The thumb frees a plug-in fan unit, of which 100,000 are built a year, by pressing this part inward. It sits on the forked end of a 0.5 mm steel leaf that reaches 8.2 mm ahead of the unit's face: a middle prong 5.6 mm wide with a 3 mm hole 5 mm ahead of the face, and two outer prongs 5.5 mm from the middle line, with barbs out to 5.85 mm whose rear edges are also 5 mm ahead. Around it runs a grip with an inner radius of 12 mm, centred 6.8 mm ahead of the face, and a stop lies 6 mm inward of the leaf's outer side; the press takes about 7 N, and a thumb may drag the part forward with 25 N.

The shape follows the grip: half round, 20.6 mm high and 12 mm long, which leaves 1.7 mm above and below. It is moulded in black PC-ABS V0, with one side core for the leaf's slot.

The slot is 0.6 mm thick at the ribs that guide the middle prong, so the leaf has little rattle. Two windows in the back give the barbs an edge to catch behind, and they open along the mould's pull.

Barbs alone would take the 25 N drag on two slim prongs. A boss on the back is therefore pressed flush while hot and drives a 3 mm stud through the middle prong: 25 / 7.1 = 3.5 MPa in shear.

The back lies 1.9 mm inward of the leaf's outer side, so the front edge travels 4.1 mm to the stop. A dish 0.45 mm deep shows the thumb where to press; the outer edge is rounded by 1 mm and the sides have 1° of draft.

CAD program (CadQuery, mm):

```python
"""Release button. x runs outward from the unit's middle, with the leaf's outer side at INNER; y runs back from the unit's face, z up from the leaf's middle line."""

import cadquery as cq

WIDTH = 46
T = 0.8
INNER = WIDTH / 2 - T
DRAFT = 1
LEAF_T = 0.5
TONGUE = 5.5
LEAF_TIP = -8.2
BARB_Y = -5
SLOT_T = 1
SLOT_RIBS = (1.6, 2.6)
STUD_Y, STUD_D = -5, 3  # the button is heat-staked through the middle prong, which takes the thumb's pull
BUTTON_BACK, BUTTON_FACE, BUTTON_REAR, BUTTON_Y, BUTTON_R = 20.3, 23.8, -1.4, -3.1, 10.3
DISH_Y, DISH_D, DISH_DEPTH = -6.4, 9.6, 0.45
CATCH_WINDOW = (LEAF_TIP - 0.2, BARB_Y + 0.2, TONGUE + 0.05, 7.6)  # front, rear, and its edges from the middle height


def at_x(x):
    return cq.Workplane("YZ", origin=(x, 0, 0))


def at_y(y):
    """Sketched in x and z; it faces forward, away from the unit."""
    return cq.Workplane("XZ", origin=(0, y, 0))


def button_slot():
    """The room for the leaf's fork; ribs guide its middle prong."""
    depth = BUTTON_REAR - CATCH_WINDOW[0]
    slot = at_y(BUTTON_REAR).moveTo(INNER - LEAF_T / 2, 0).rect(LEAF_T + 0.1, 2 * CATCH_WINDOW[2]).extrude(depth)
    for low, high in ((-CATCH_WINDOW[2], -SLOT_RIBS[1]), (-SLOT_RIBS[0], SLOT_RIBS[0]), (SLOT_RIBS[1], CATCH_WINDOW[2])):
        slot = slot.union(
            at_y(BUTTON_REAR)
            .moveTo(INNER + 0.15 - SLOT_T / 2, (low + high) / 2)
            .rect(SLOT_T, high - low)
            .extrude(depth)
        )
    return slot


def button_windows():
    """Two windows in the button's back, whose rear faces catch the fork's barbs."""
    front, rear, low, high = CATCH_WINDOW
    return (
        at_x(BUTTON_BACK)
        .pushPoints([((front + rear) / 2, s * (low + high) / 2) for s in (-1, 1)])
        .rect(rear - front, high - low)
        .extrude(INNER + 0.15 - BUTTON_BACK)
    )


staked = True

dish_r = (DISH_D**2 / 4 + DISH_DEPTH**2) / (2 * DISH_DEPTH)
button = (
    at_x(BUTTON_BACK)
    .moveTo(BUTTON_Y, -BUTTON_R)
    .lineTo(BUTTON_REAR, -BUTTON_R)
    .lineTo(BUTTON_REAR, BUTTON_R)
    .lineTo(BUTTON_Y, BUTTON_R)
    .threePointArc((BUTTON_Y - BUTTON_R, 0), (BUTTON_Y, -BUTTON_R))
    .close()
    .extrude(BUTTON_FACE - BUTTON_BACK, taper=DRAFT)
    .faces(">X")
    .edges("not >Y")
    .fillet(1)
)
dish = cq.Workplane(origin=(BUTTON_FACE - DISH_DEPTH + dish_r, DISH_Y, 0)).sphere(dish_r)
button = button.cut(dish).cut(button_slot()).cut(button_windows())

# A boss on its back is pressed flush while hot, which drives a stud across the slot
stud = (
    at_x(INNER + 0.15 if staked else BUTTON_BACK)
    .moveTo(STUD_Y, 0)
    .circle(STUD_D / 2)
    .extrude(-SLOT_T)
)

result = button.union(stud)
```
